In a small robot's neck, this part links the nodding drive to the tilting drive. The nodding servo lies across the neck: its horn face and the seat of the bearing's inner ring opposite are 49 mm apart, the bearing is 8 mm across and 4 mm wide with a 1 mm flange, and a second horn faces rearward 26 mm ahead of the nodding axis, level with it and 25 mm from the first horn's face; both horns are 23.6 mm across, with four M2 threads on a 17 mm circle and a 6.8 mm screw head standing 1.4 mm proud. It must go on from the front with that servo in place, stay less than 16 mm below the nodding axis to clear the servo through ±35 degrees, and carry the drive's stall torque of 0.94 N m, indoors, 200 a year.

Three faces at right angles, in one piece and at low volume, suggest a bent channel. I laser-cut it from 2 mm 5052 aluminium, bend it at 2 mm radius and anodise it.

The sides are 50 mm apart inside: with its flange outside the 2 mm sheet, the bearing stands 1 mm inward to its seat. The web takes the tilting horn on its front face, 26 mm ahead of the nodding axis. All faces are 24 mm high, so the part reaches 12 mm below the axis and clears the servo.

The driven side has a 7 mm slot, open at its end, so that it slides over the horn's screw head from the front. A closed hole would mean springing the channel apart. The other side has a 7.99 mm reamed seat, and the bearing is pressed in from outside once the yoke is on.

If the driven side takes the whole stall torque, its root sees 940 / 192 = 5 MPa in its own plane.

The part in OpenSCAD (millimetres):

```openscad
/* Neck yoke. It spans the pitch servo from horn to pivot, and carries the roll servo's horn.

The web's front face lies on z = 0; z runs rearward to the pitch (nodding) axis at z = 26, x runs down, and the driven side is at +y.
*/

$fn = 96;
eps = 0.1;

SHEET = 2;  // aluminium brackets
BEND_R = 2;
ROOT = SHEET + BEND_R;  // a flange is flat from here on
M2_CLEAR = 2.4;
HORN_TOP = 16;
HORN_PCD = 17;
HORN_PILOT = 7;
CRADLE = 32;  // from the pitch servo's mounting ears to the outside of the sheet that holds its pivot standoff
STANDOUT = 1;  // the standoff stands out so far from that sheet, and bears on the bearing's inner ring only
FLANGE_T = 1;  // of the bearing; its flange lies outside here, and the bearing stands inward just as far: 4 - 1 - 2 = 1
PIVOT_FACE = CRADLE + STANDOUT + FLANGE_T;
SPAN = HORN_TOP + PIVOT_FACE;  // between the yoke's two sides, inside
YOKE_REACH = 26;
YOKE_HALF = 12;
YOKE_SEAT = 7.99;  // press fit for F693ZZ in aluminium

width = SPAN + 2 * SHEET;
top = YOKE_REACH + YOKE_HALF;

// Pilot and four screw holes of a round servo horn.
module horn_holes(angle = 45) {
    circle(d = HORN_PILOT);
    for (k = [0:3])
        rotate(angle + 90 * k) translate([HORN_PCD / 2, 0]) circle(d = M2_CLEAR);
}

// A trough with bottom corners of radius r about the bends' centres, up to the given height.
module trough(r, height) {
    bend = width / 2 - ROOT;
    hull() {
        for (side = [-1, 1])
            translate([side * bend, ROOT]) circle(r);
        translate([-bend - r, ROOT]) square([2 * (bend + r), height - ROOT]);
    }
}

// The bent sheet, seen along x.
module section() {
    difference() {
        trough(ROOT, top + 1);
        trough(BEND_R, top + 2);
    }
}

// Outline of both sides, seen along y.
module cheek() {
    r = YOKE_HALF - 0.5;
    hull() {
        for (side = [-1, 1])
            translate([side * (YOKE_HALF - r), top - r]) circle(r);
        translate([-YOKE_HALF, -1]) square([2 * YOKE_HALF, top - r + 1]);
    }
}

// Cuts a sketch (x, z) about the pitch axis through the side whose outer or inner face is at y, towards -y.
module cut_side(y) {
    translate([0, y + eps, YOKE_REACH])
        rotate([90, 0, 0]) linear_extrude(SHEET + 2 * eps) children();
}

difference() {
    intersection() {
        rotate([90, 0, 90]) linear_extrude(2 * YOKE_HALF + 2, center = true) section();
        rotate([90, 0, 0]) linear_extrude(width + 2, center = true) cheek();
    }

    // web
    translate([0, 0, -eps]) linear_extrude(SHEET + 2 * eps) horn_holes();

    // driven side
    cut_side(width / 2) {
        horn_holes();
        // open to the end, so that it slides over the horn's pilot
        translate([-HORN_PILOT / 2, 0]) square([HORN_PILOT, YOKE_HALF + 1]);
    }

    // idle side
    cut_side(-width / 2 + SHEET) circle(d = YOKE_SEAT);
}
```
